Job: the weather cover round the upper half of a robot's camera column, 100 a year. Heights from the floor, x (rearward) and y from the column's axis, in mm.

- On top sits a cap, 198 (x) by 216 (y) with 30 corners, its rim at 1043. Its spigot, 194.4 by 212.4, reaches 5 down.
- Below, a front panel ends at 697 and a rear panel at 746, each 3 thick, with its outer face 99 out (x), and within 74 of the centre line. Their top edges can carry the cover.
- Two lower covers wrap the sides. Their inner faces are 103.5 (x) and 112.5 (y) out, their top edges at 691 in front and 742 behind. A 6 mm sponge strip just under those edges must be squeezed to 4.5.
- Three camera recesses, 68 wide and 60 high with 6 corners, are bonded from inside at 980: left, right and rear.

Only wind loads it, and no screws should show.

The cover is a tube with rounded corners. I make it from one 1.5 mm sheet of aluminium 5052: all openings are laser-cut flat, then the four corners are rolled and the seam is welded down the back, where it shows least.

Outside it measures 198 by 216 mm with 30 mm corners, flush with the cap. That leaves the 4.5 mm the sponge needs on every side. Inside, the cap's spigot has 0.3 mm of clearance all round.

It needs no screws. Notches 150 mm wide let it stand on the front panel at 697 mm and on the rear panel at 746 mm, and the cap holds it down at 1043 mm. Beside the notches it runs on down to 683 mm, behind the lower covers, so the sponge bears on plain sheet.

The camera openings are 0.2 mm larger than the recesses on each side.

CAD program (CadQuery, mm):

```python
"""Upper cover."""

import cadquery as cq

SIDES = (-1, 1)

COLUMN = (99, 108)
COLUMN_R = 30
COLUMN_TOP = 1043
SKIN_T = 1.5
POST = 20
POSTS = [(-59, -61), (-59, 61), (59, -61), (59, 61)]
WAIST_Z = (691, 742)
GRILLE_T, GRILLE_TOP = 3, (697, 746)
FUNNEL_Z = 980
FUNNEL = (68, 60)

POST_Y = POSTS[1][1] + POST / 2


def column(grow, low):
    """The rounded column from low to its top, grown all round."""
    return (
        cq.Workplane("XY", origin=(0, 0, low))
        .rect(2 * (COLUMN[0] + grow), 2 * (COLUMN[1] + grow))
        .extrude(COLUMN_TOP - low)
        .edges("|Z")
        .fillet(COLUMN_R + grow)
    )


def make_upper_cover():
    """One sheet rolled round and welded at the back; it stands on the front and rear panels."""
    low = WAIST_Z[0] - 8
    cover = column(0, low).cut(column(-SKIN_T, low))

    for way, top in zip(SIDES, GRILLE_TOP):
        cover = cover.cut(
            cq.Workplane("XY", origin=(way * 60, 0, low))
            .box(120, 2 * (POST_Y + GRILLE_T + 1), top - low, centered=(True, True, False))
        )

    # funnel openings: one through both y walls, one through the +x wall
    width, height = FUNNEL[0] + 0.4, FUNNEL[1] + 0.4
    across = (
        cq.Workplane("XY", origin=(0, 0, FUNNEL_Z))
        .box(width, 2 * COLUMN[1] + 10, height)
        .edges("|Y")
        .fillet(6.2)
    )
    side = (
        cq.Workplane("XY", origin=(COLUMN[0], 0, FUNNEL_Z))
        .box(20, width, height)
        .edges("|X")
        .fillet(6.2)
    )
    return cover.cut(across).cut(side)


result = make_upper_cover()
```
